The crank of a desk pulls off, and this shaft is what slides in and out. Datum: its outer end, seated in the crank arm. The arm's socket is 8.1 mm across flats and covers the first 11 mm. The driven tube has a hexagon bore of 8.25 mm. Its mouth lies at 14.3 mm when the crank is parked and at 44.3 mm when it is drawn out for use; another shaft ends inside it at 100.9 mm, parked. The tube has two detent holes, 38.7 and 68.7 mm in from its mouth. A bought ball plunger, 4 mm in diameter and 5 long, must click into them, one for each position. Worst case, in use: 150 N on a grip 105 mm off the axis, whose middle is 46 mm in front of the datum. 20,000 a year, indoors.

The detent holes fix the plunger: 14.3 + 68.7 = 83 mm from the outer end, and the same point meets the other hole when the crank is drawn out 30 mm.

A length of 90 mm leaves 7 mm beyond the plunger, and 45.7 mm in the tube during use. Parked, it stops 10.9 mm short of the other shaft.

Drawn 8 mm hexagon bar in C45 drives without keys and needs no milling. At the tube's mouth 150 N bends it with 150 x 90 = 13.5 N m, or 253 MPa at the corners, and twists it with 15.75 N m, about 164 MPa. Together that is about 380 MPa, which drawn C45 bears.

Both ends are pointed by 1.5 mm so that the user finds the tube easily. The plunger's hole is reamed to 4 mm and is 5.5 deep, so the body presses in flush with the flat. Zinc plating keeps off rust from hands.

The model, in CadQuery:

```python
"""Crank stub."""

from math import sqrt
import cadquery as cq

POINT = 0.3
HEX = 8
ROD_POINT = 1.5
STUB_L = 90
PLUNGER_D = 4
PLUNGER_SEAT = 5.5
PLUNGER_Z = 83


def pointed_rod(length):
    hexagon = cq.Workplane("XY").polygon(6, 2 * HEX / sqrt(3)).extrude(length)
    return (
        cq.Workplane("XY")
        .circle(HEX / sqrt(3))
        .extrude(length)
        .edges("%CIRCLE")
        .chamfer(ROD_POINT)
        .intersect(hexagon)
    )


def blind_hole(d, depth, origin):
    return (
        cq.Workplane("XY", origin=origin)
        .polyline([(0, 0), (d / 2, 0), (d / 2, depth), (0, depth + POINT * d)])
        .close()
        .revolve(360, (0, 0), (0, 1))
    )


stub = pointed_rod(STUB_L).cut(
    blind_hole(PLUNGER_D, PLUNGER_SEAT, (0, -HEX / 2, PLUNGER_Z))
)

result = stub
```
